- The first gear of a servo gearbox, carried by the motor's rotor shaft alone: 1,500 rpm, 1.33 Nm, 4 Nm at peak, in both directions.
- Datum: the shaft's front end.
- Shaft: steel, 12 mm across, with a 6 H6 hole 19 mm deep. A ball bearing sits over the hole, from 6.5 to 12.5 mm behind the datum; a press fit in the hole swells its journal by about half the grip, and the journal is ground to allow for that. No play is allowed between gear and shaft, since it would show as backlash.
- Meshes with three planets of 36 teeth, module 0.5, 20°, on a 15 mm radius; their faces lie from 2.75 to 10.65 mm ahead of the datum. The stage's ratio is 5 with a fixed ring of 96 teeth.
- A bronze thrust face stands 11.0 mm ahead of the datum and needs 0.25 mm of float.
- Must pass through a 17.4 mm bore.
- Grease, up to about 115 °C. Hardened teeth can't be honed.
- 3,000 a year.

A ratio of 5 with a 96-tooth ring means 96 / 4 = 24 teeth, 13 mm over the tips. The teeth are 10.75 mm long, which covers the planets and leaves the float at the thrust face.

Gear and stem are one piece of 16MnCr5, turned, hobbed and case-hardened. The stem is thinner than the tooth roots, 6 against 10.75 mm, so the hob runs out freely.

A key or pin would weaken a 12 mm shaft and a clamp would add length, so a plain press fit carries the torque. The stem is ground to 6.03 h6, which gives 0.013 to 0.030 mm of grip. At the loose end the pressure is about 167 MPa. Over 16 mm of length and with friction of 0.08 it holds some 12.1 Nm, just over three times the peak. The 0.5 mm lead-in starts it straight.

CAD program (CadQuery, mm):

```python
"""Input sun. Z runs along the shaft toward the motor, and a station is a place on it; the shaft's front end, the brief's datum, is at z = 55."""

import math
import cadquery as cq

EDGE = 0.3  # edge break
LEAD = 0.5  # lead-in of seats and spigots
MODULE, PRESSURE_ANGLE, THINNING = 0.5, 20, 0.02  # each tooth is thinned for backlash
IN_SUN_TEETH = 24
SUN_RELIEF = 0.3
IN_WINDOW_FRONT = 43.8
BUTTON_T = 0.5
END_PLAY = 0.25
OUT_SUN_REAR = IN_WINDOW_FRONT - SUN_RELIEF
IN_SUN_FRONT = OUT_SUN_REAR + BUTTON_T + END_PLAY
STEM_D, STEM_GRIP, STEM_L = 6, 0.03, 17  # ground h6, in an H6 hole; holds over three times the motor's peak torque
ROTOR_FRONT = 55


def polar(radius, degrees):
    return radius * math.cos(math.radians(degrees)), radius * math.sin(math.radians(degrees))


def tip_d(teeth):
    return MODULE * (teeth + 2)


def contour(start, steps):
    """(radius, station) points of a turned face. A step is (diameter, its end, front chamfer, rear chamfer)."""
    points = []
    for d, end, front, rear in steps:
        points += [(d / 2 - front, start), (d / 2, start + front)] if front else [(d / 2, start)]
        points += [(d / 2, end - rear), (d / 2 - rear, end)] if rear else [(d / 2, end)]
        start = end
    return points


def flank(teeth):
    """(radius, half angle) along an involute flank, outward."""
    pitch, alpha = MODULE * teeth / 2, math.radians(PRESSURE_ANGLE)
    base = pitch * math.cos(alpha)
    low, high = pitch - 1.25 * MODULE, pitch + MODULE
    at_base = (math.pi * MODULE / 2 - THINNING) / (2 * pitch) + math.tan(alpha) - alpha
    radii = [low + (high - low) * k / 6 for k in range(7)]
    rolls = [math.acos(min(base / r, 1)) for r in radii]
    return [(r, math.degrees(at_base - math.tan(a) + a)) for r, a in zip(radii, rolls)]


def gear_outline(sketch, teeth):
    """Draws involute teeth with one on +X."""
    side, step = flank(teeth), 360 / teeth
    (low, foot), (high, _) = side[0], side[-1]
    sketch = sketch.moveTo(*polar(low, -foot))
    for k in range(teeth):
        up = [polar(r, k * step - a) for r, a in side]
        down = [polar(r, k * step + a) for r, a in side[::-1]]
        sketch = (
            sketch.spline(up[1:], includeCurrent=True)
            .threePointArc(polar(high, k * step), down[0])
            .spline(down[1:], includeCurrent=True)
            .threePointArc(polar(low, (k + 0.5) * step), polar(low, (k + 1) * step - foot))
        )
    return sketch.close()


def tooth_gaps(teeth, front, rear):
    """The gaps of a spur gear, to cut from its blank."""
    rim = cq.Workplane("XY", origin=(0, 0, front)).circle(tip_d(teeth) / 2 + MODULE)
    return gear_outline(rim, teeth).extrude(rear - front)


IN_SUN_OUTSIDE = contour(IN_SUN_FRONT, [(tip_d(IN_SUN_TEETH), ROTOR_FRONT, EDGE, EDGE), (STEM_D + STEM_GRIP, ROTOR_FRONT + STEM_L, 0, LEAD)])

result = (
    cq.Workplane("XZ")
    .polyline([(0, IN_SUN_FRONT), *IN_SUN_OUTSIDE, (0, ROTOR_FRONT + STEM_L)])
    .close()
    .revolve(360, (0, 0), (0, 1))
    .cut(tooth_gaps(IN_SUN_TEETH, IN_SUN_FRONT, ROTOR_FRONT))
)
```
